Beginners fly this small drone into walls. At each of its four rotors a guard should meet a flat wall before the propeller does, with the drone level. Datum: rotor axis at the pod's floor, x outward along the arm, z up, mm.

- Propeller: tip radius 74.4, tips at about z 49.
- Walls come from 40.5° on one side of x and 49.5° on the other; on the neighbouring rotors these swap sides. One shape should fit all four.
- Pod top: flat at z 16.3, from a collar of radius 5.9 out to radius 12.2. It has two sockets, 3.3 across and 0.8 deep, at (6.9, ±7.65), each with a 1.06 pilot below, down to z 11.9, for a thread-forming screw 1.4 × 5 with a head 2.7 across.
- Stay within 95 of the axis.
- Must carry the drone's whole weight, 1.5 N, anywhere on its rim, and bend rather than shatter in a fall.
- 200,000 a year.

Being symmetrical about the arm, one shape serves all four corners. Two spokes leave the pod at ±48° and a bow of 80.3 mm radius joins them. Seen from above, its inner edge lies 4.1 mm outside the tips, and it reaches a wall at least 7 mm before them.

I choose polypropylene, because it bends where a stiffer plastic would crack. The rod is oval, 3.5 × 3 mm in the bow and 4.5 × 3.8 mm at the root. With the full 1.5 N on one spoke, 67 mm out from its boss, the stress is 1.5 × 67 / 6.2 = 16 MPa, about half of yield.

The bow rises only to z 26.9, some 22 mm under the tips, which keeps it light. The cost is that beyond about 16° of tilt a blade touches first. Spigots in the sockets locate it, and two screws hold it. The mould is gated in the middle of the bow, so no knit line lies there.

CAD program (CadQuery, mm):

```python
"""Guard."""

import math
import cadquery as cq

DRAFT = 0.75
SMALL_CLEAR = 0.8
RECESS_R = 1.5
SEAT_T = 1.2
POD_H = 16.3
SPIGOT_H = 0.7
GUARD_R, GUARD_HALF, GUARD_CORNER, GUARD_ROOT = 80.3, 48, 6.5, 10.3
GUARD_Z, GUARD_RISE, GUARD_W, GUARD_ROOT_W, GUARD_T, GUARD_ROOT_T = 18.3, 7.1, 3.5, 4.5, 3, 3.8
GUARD_BOSS, GUARD_SPIGOT_R = 2.7, 1.55
GUARD_SCREWS = [(GUARD_ROOT * math.cos(math.radians(GUARD_HALF)), s * GUARD_ROOT * math.sin(math.radians(GUARD_HALF))) for s in (1, -1)]


def tan(degrees):
    return math.tan(math.radians(degrees))


def polar(r, degrees):
    return r * math.cos(math.radians(degrees)), r * math.sin(math.radians(degrees))


def peg(r, tip, root, at=(0, 0), draft=DRAFT):
    """A boss or core pin along z: radius r at its tip, widening to its root."""
    h, plane = abs(root - tip), cq.Plane((*at, tip), xDir=(0.6, 0.8, 0), normal=(0, 0, root - tip))
    solid = cq.Solid.makeCone(r, r + h * tan(draft), h) if draft else cq.Solid.makeCylinder(r, h)
    return cq.Workplane(obj=solid.moved(plane.location))


def guard_height(r):
    return GUARD_Z + GUARD_RISE * (max(r - GUARD_ROOT, 0) / (GUARD_R - GUARD_ROOT)) ** 1.4


def guard_line():
    """Points and headings along a spoke, round its corner and to the middle of the bow."""
    inside = GUARD_R - GUARD_CORNER
    swing = GUARD_HALF - math.degrees(math.asin(GUARD_CORNER / inside))
    straight, centre = math.sqrt(inside**2 - GUARD_CORNER**2), cq.Vector(*polar(inside, swing))
    line = [(cq.Vector(*polar(GUARD_ROOT + (straight - GUARD_ROOT) * f, GUARD_HALF)), GUARD_HALF) for f in (0, 0.15, 0.3, 0.45, 0.6, 0.72, 0.82, 0.9, 0.96)]
    line += [(centre + cq.Vector(*polar(GUARD_CORNER, a)), a - 90) for k in range(6) for a in [GUARD_HALF + 90 + (swing - GUARD_HALF - 90) * k / 5]]
    return line + [(cq.Vector(*polar(GUARD_R, swing * f)), swing * f - 90) for f in (0.95, 0.87, 0.76, 0.6, 0.4, 0.2, 0)]


half = guard_line()
sections = []
for p, heading in half + [(cq.Vector(p.x, -p.y), 180 - heading) for p, heading in half[-2::-1]]:
    inboard = (GUARD_R - p.Length) / (GUARD_R - GUARD_ROOT)
    sections.append(
        cq.Wire.makeEllipse(
            (GUARD_T + (GUARD_ROOT_T - GUARD_T) * inboard) / 2,
            (GUARD_W + (GUARD_ROOT_W - GUARD_W) * inboard) / 2,
            cq.Vector(p.x, p.y, guard_height(p.Length)),
            cq.Vector(*polar(1, heading), 0),
            cq.Vector(0, 0, 1),
        )
    )
guard = cq.Workplane(obj=cq.Solid.makeLoft(sections))

outer, inner = GUARD_ROOT + 3.6 / 2, GUARD_ROOT - 3.6 / 2
bridge = (
    cq.Workplane("XY", origin=(0, 0, POD_H))
    .moveTo(*polar(outer, -GUARD_HALF))
    .threePointArc((outer, 0), polar(outer, GUARD_HALF))
    .tangentArcPoint(polar(inner, GUARD_HALF), relative=False)
    .threePointArc((inner, 0), polar(inner, -GUARD_HALF))
    .tangentArcPoint(polar(outer, -GUARD_HALF), relative=False)
    .close()
    .extrude(2.3)
)
guard = guard.union(bridge)

for at in GUARD_SCREWS:
    guard = guard.union(peg(GUARD_BOSS, GUARD_Z + GUARD_ROOT_T / 2 + 0.2, POD_H, at, 0))
    guard = guard.union(peg(GUARD_SPIGOT_R, POD_H - SPIGOT_H, POD_H, at))
for at in GUARD_SCREWS:
    guard = guard.cut(peg(RECESS_R, POD_H + SEAT_T, GUARD_Z + GUARD_ROOT_T, at))
    guard = guard.cut(peg(SMALL_CLEAR, POD_H - 1, GUARD_Z, at, 0))

result = guard
```
